Model flyers hook a 1 mm wire pushrod to this part, which a servo swings 60 degrees each way; they want three lever lengths, the longest at least 10 mm. It goes on a brass spline with 20 vee teeth, 4.8 mm over crests and 4.2 at roots, standing from 1 to 3.7 mm above the servo's tower, and is kept on by an M2 screw with a head 3.3 mm across and 1.3 high; all of it must stay within 7.5 mm above the tower. A jam brings 0.25 N m, normal work 1 kg at the outer hole, outdoors, and we ship 100,000 a year.

The spline is where a plastic arm would strip, so I check that first. 0.25 N m at 2.25 mm radius is 111 N, shared by 20 teeth about 2.2 mm long and 0.25 mm high: 10 MPa. Unfilled PA6 carries that, and moulding gives socket, holes and recess in one shot.

The socket is 0.03 mm tight on the radius, so the arm stays on before its screw is fitted, and a cone at its mouth finds the spline. The hub is 6.9 mm across, which leaves about 1.1 mm round the teeth.

Holes of 1.1 mm lie at 6.8, 9.3 and 11.8 mm. The blade is 1.8 mm thick and tapers toward the tip. With 21 N at the outer hole it bends to about 18 MPa at the hub. A recess 1.1 mm deep takes most of the screw's head and keeps the height down.

CAD program (CadQuery, mm):

```python
"""Arm. Its underside is at z = 0, 1.1 mm above the tower. SPLINE_TOP and ARM_Z are heights above the servo's underside, where the tower's top is at 28.2."""

import math
import cadquery as cq

BREAK = 0.1
SPLINE_D, SPLINE_ROOT, SPLINE_TEETH, SPLINE_LAND = 4.8, 4.2, 20, 0.05  # 20-tooth micro servo spline with 90 degree vees
SPLINE_BLANK = (SPLINE_D + SPLINE_ROOT) / 2  # the vees are rolled up from this diameter
SPLINE_TOP = 31.9
ARM_Z, ARM_H, ARM_HUB_D, ARM_EDGE_R = 29.3, 4.2, 6.9, 0.2
BLADE_T, BLADE_ROOT_W, BLADE_TIP_R, ARM_REACH = 1.8, 6.3, 2.2, 14.7
ARM_HOLE_D, ARM_HOLES = 1.1, (6.8, 9.3, 11.8)
RECESS_D, RECESS_DEPTH, ARM_SCREW_HOLE = 4.6, 1.1, 2.7
SPLINE_PRESS, RIDGE_D = 0.03, 4.3  # the socket's ridges clear the spline's roots


def polar(r, angle):
    return r * math.cos(angle), r * math.sin(angle)


def spline_outline(press=0):
    """Vee teeth with a narrow land at crest and root, the first on +x."""
    pitch, land = 2 * math.pi / SPLINE_TEETH, SPLINE_LAND / SPLINE_BLANK
    tooth = [(SPLINE_ROOT, land - pitch / 2), (SPLINE_D, -land), (SPLINE_D, land), (SPLINE_ROOT, pitch / 2 - land)]
    points = [polar(d / 2 - press, k * pitch + angle) for k in range(SPLINE_TEETH) for d, angle in tooth]
    return cq.Workplane("XY").polyline(points).close()


socket_depth, tip_x = SPLINE_TOP - ARM_Z, ARM_REACH - BLADE_TIP_R
taper = math.atan2(BLADE_ROOT_W / 2 - BLADE_TIP_R, tip_x)
x, y = tip_x + BLADE_TIP_R * math.sin(taper), BLADE_TIP_R * math.cos(taper)
blade = (
    cq.Workplane("XY")
    .workplane(offset=ARM_H - BLADE_T)
    .moveTo(x, y)
    .lineTo(0, BLADE_ROOT_W / 2)
    .lineTo(0, -BLADE_ROOT_W / 2)
    .lineTo(x, -y)
    .threePointArc((ARM_REACH, 0), (x, y))
    .close()
    .extrude(BLADE_T)
)
arm = (
    cq.Workplane("XY")
    .circle(ARM_HUB_D / 2)
    .extrude(ARM_H)
    .union(blade)
    .faces(">Z")
    .edges()
    .fillet(ARM_EDGE_R)
    .faces(">Z")
    .workplane(origin=(0, 0, ARM_H))
    .cboreHole(ARM_SCREW_HOLE, RECESS_D, RECESS_DEPTH)
    .pushPoints([(r, 0) for r in ARM_HOLES])
    .hole(ARM_HOLE_D)
)

# Splined socket, a push fit on the output
socket = (
    spline_outline(press=SPLINE_PRESS)
    .extrude(socket_depth)
    .union(cq.Workplane("XY").circle(RIDGE_D / 2).extrude(socket_depth))
)
lead_in = cq.Workplane(obj=cq.Solid.makeCone(SPLINE_D / 2 + BREAK, SPLINE_ROOT / 2, 4 * BREAK))

result = arm.cut(socket).cut(lead_in)
```
